- The part of a walking robot's foot that touches the floor. One shape fits both feet; 400 a year.
- Origin at the ankle centre, x forward, z up. The floor is at z = −70.
- Foot plate above: aluminium, flat underside at z = −56, from x = −99.5 to 187.5. It is 80 mm wide at the heel, 90 at the ball and 72 at the toe.
- Shoe covers: their lower edge, at z = −61.75, runs round outside the plate from x = −103 to 191, up to 108 mm wide, or 116 mm at short bulges on the sides. The sole should protect it.
- Ten screws with 8.2 mm heads enter the plate from below: x = −92 and −68 at y = ±20; x = 62 at ±36; x = 142 at ±22; x = 178 at ±16. They must stay reachable.
- Load: 600 N on one foot, at times on the tip of heel or toe.
- Dry stage and laboratory floors; it must grip and soften steps.

Grip and damping on dry floors point to natural rubber, moulded in one piece and bonded to the plate. Bonding leaves no metal near the floor.

The sole has two levels. A pad, 6 mm high and outlined like the plate, fills the space up to its underside. Below it a tread, 8 mm thick, spreads out to the full 294 mm of the shoe and lies under the covers' edges; only their side bulges overhang it, 8 mm above the floor. Standing or rolling to a tip, the robot therefore keeps its hard covers off the floor. Only 0.25 mm separates tread and edge, so the covers rest on rubber when the robot stands on a tip.

The middle is flat from about x = −66 to 121, for a steady stance. From there the underside rises gently, about 5 mm to the heel's end and 6 mm to the toe's, so that the foot rolls rather than tips over an edge.

Ten tapered holes, 9 mm at the plate, let the screws pass. The covers can then be changed without tearing off the sole. All sides have draft for the vertical pull.

The model, in CadQuery:

```python
"""Sole. The tread lies under the covers' hem, and a pad on it is bonded to the foot plate."""

import math
import cadquery as cq

ANKLE_HEIGHT = 70
DRAFT = math.tan(math.radians(1))

SHOE_HEM = -62
SHOE = [(-103, 33), (-92, 48), (-70, 52), (68, 52), (90, 54), (142, 54), (174, 45), (191, 25)]
SOLE_TOP = -56
SHOE_POSTS = {"heel": [(x, k * 20) for x in (-68, -92) for k in (-1, 1)], "toe": [(x, k * y) for x, y in ((142, 22), (178, 16)) for k in (-1, 1)],  # the pair at each tip holds the hem down against the floor
              "instep": [(62, -36), (62, 36)]}


def sole_outline():
    """The foot plate and its pad run out to the covers' walls at heel and toe, where the foot rolls on the floor."""
    corners = [(-99.5, -40), (105, -45), (187.5, -36), (187.5, 36), (105, 45), (-99.5, 40)]
    return (
        cq.Sketch()
        .polygon(corners + corners[:1])
        .vertices(">Y or <Y").fillet(80).reset()
        .vertices("<X").fillet(16).reset()
        .vertices(">X").fillet(26).reset()
    )


# the tread narrows by 12 degrees towards the floor
tread_height = ANKLE_HEIGHT + 1 + SHOE_HEM
hem = [(x, -wide) for x, wide in SHOE] + [(x, wide) for x, wide in SHOE[::-1]]
upper = cq.Workplane("XY", origin=(0, 0, SHOE_HEM)).polyline(hem).close()
lower = (
    cq.Workplane("XY", origin=(0, 0, SHOE_HEM - tread_height))
    .polyline(hem).close()
    .offset2D(-tread_height * math.tan(math.radians(12)), "intersection")
)
tread = cq.Workplane(obj=cq.Solid.makeLoft([upper.val(), lower.val()], True))

pad = (
    cq.Workplane("XY", origin=(0, 0, SHOE_HEM))
    .placeSketch(sole_outline())
    .extrude(SOLE_TOP - SHOE_HEM, taper=5)
)

# the side view, with the floor line rolling up at heel and toe
heel_rise = math.atan2(ANKLE_HEIGHT - 64, 110 - 70)
toe_rise = math.atan2(ANKLE_HEIGHT - 63.5, 194 - 128)
heel_run = 60 * math.tan(heel_rise / 2)  # from the corner to the ends of its arc
toe_run = 150 * math.tan(toe_rise / 2)
side = (
    cq.Workplane("XZ")
    .moveTo(-110, -50)
    .lineTo(-110, -64)
    .lineTo(-70 - heel_run * math.cos(heel_rise), -ANKLE_HEIGHT + heel_run * math.sin(heel_rise))
    .tangentArcPoint((-70 + heel_run, -ANKLE_HEIGHT), relative=False)
    .lineTo(128 - toe_run, -ANKLE_HEIGHT)
    .tangentArcPoint((128 + toe_run * math.cos(toe_rise), -ANKLE_HEIGHT + toe_run * math.sin(toe_rise)), relative=False)
    .lineTo(194, -63.5)
    .lineTo(194, -50)
    .close()
    .extrude(70, both=True)
)

# ways for the screws
screw_way = cq.Solid.makeCone(
    9 / 2 - 3 * DRAFT, 9 / 2 + 16 * 3 * DRAFT, 17, cq.Vector(0, 0, 1), cq.Vector(0, 0, -1)
)
screw_ways = (
    cq.Workplane("XY", origin=(0, 0, SOLE_TOP))
    .pushPoints([post for posts in SHOE_POSTS.values() for post in posts])
    .eachpoint(lambda loc: screw_way.moved(loc))
)

result = tread.union(pad).intersect(side).cut(screw_ways)
```
